Design the cap that protects a satellite antenna on a drone's rear arm from rain, sun and knocks without blocking its signal. The antenna is a helix 32 mm across and 28 high on a round ground plate 52 mm across; that plate lies flush inside the mast's round rim, 58 mm outside and 54.8 inside, and the cap closes both from above. We build 40,000 of these antenna units a year.

The signal has to pass through the top and sides, so the whole cap is plastic. Polycarbonate resists knocks, and one straight-pull moulding gives a closed shell with no joint facing the rain.

Walls and top are about 1.6 mm thick. The side leans in by 6°, more than enough to leave the mould, and still leaves nearly 5 mm round the top of the helix and 7 mm above it. The cap is 37 mm high, with its top edge rounded to 4 mm.

At the foot a brim widens to 58 mm, level with the mast's rim. Its flat underside reaches inward to 47.4 mm, so it covers two bonding surfaces: the mast's rim, and a ring 2.3 mm wide on the ground plate. The adhesive holds the antenna and seals the mast in one operation.

The part in build123d (millimetres):

```python
"""Radome."""

from build123d import *

POST_WALL = 1.6
RADOME_D = 50
RADOME_TOP = 76
BRIM_D = 58
BRIM_Z = 39


def outline(points, r=0):
    turn = sum(a[0] * b[1] - b[0] * a[1] for a, b in zip(points, points[1:] + points[:1]))
    with BuildSketch() as sketch:
        Polygon(*(points if turn > 0 else points[::-1]), align=None)
        if r:
            fillet(sketch.vertices(), r)
    return sketch.sketch


def turned(profile, axis=Axis.Z, mode=Mode.ADD):
    """Revolves (radius, place along the axis) about Z or X."""
    face = Plane.XZ * outline(profile) if axis == Axis.Z else outline([(x, r) for r, x in profile])
    revolve(face, axis, mode=mode)


r, brim, high = RADOME_D / 2, BRIM_D / 2, RADOME_TOP - BRIM_Z
with BuildPart() as radome:
    turned([(0, 0), (brim, 0), (brim - 0.1, 1.4), (r, 3.4), (r - 3.5, high), (0, high)])
    fillet(radome.edges().filter_by(GeomType.CIRCLE).sort_by(Axis.Z)[-1], 4)
    with BuildPart(mode=Mode.SUBTRACT) as room:
        turned([(0, 0), (r + 0.3 - POST_WALL, 0), (r - 3.4 - POST_WALL, high - POST_WALL), (0, high - POST_WALL)])
        fillet(room.edges().filter_by(GeomType.CIRCLE).sort_by(Axis.Z)[-1], 4 - POST_WALL)

result = radome.part
```
